A fan housing stands on the floor of a window robot and draws air through a hole in that floor. Air must not leak back between the two. Datum: the floor's upper face, on the fan's axis.

The housing's flat underside is 2.05 mm above the floor and reaches from radius 14.5 to 40.3. Its three screws are at radius 45. On the floor stands a locating ring, 70 mm outside and 1 mm high. The inside is at 3 kPa below the outside. Suction bends the floor away by up to about 0.2 mm, most near the middle and least by the screws. Damp air, no oil. 60,000 a year.

A gap that opens by 0.2 mm under load needs something soft with plenty of squeeze in hand. Closed-cell foam does that, keeps the damp air out of its body and is die cut from sheet, so it needs no mould.

At 3 mm thick it is pressed to 2.05, a squeeze of 32%. If the floor bends away by the full 0.2 mm, 25% is left, which still seals against 3 kPa.

I put the ring as far out as the housing allows, close to the screws, where the floor moves least. The inner diameter of 70 mm fits over the locating ring, so it centres itself during assembly. The outer diameter of 80 mm stays just under the housing's edge. That leaves a band 5 mm wide, enough to cut and handle without tearing.

The part in CadQuery (millimetres):

```python
"""Fan gasket. Lies under the housing's edge, close to its screws, where the floor bends away least."""

import cadquery as cq

GASKET = (70, 80)
GASKET_T = 3

gasket = (
    cq.Workplane("XY")
    .circle(GASKET[1] / 2)
    .circle(GASKET[0] / 2)
    .extrude(GASKET_T)
)

result = gasket
```
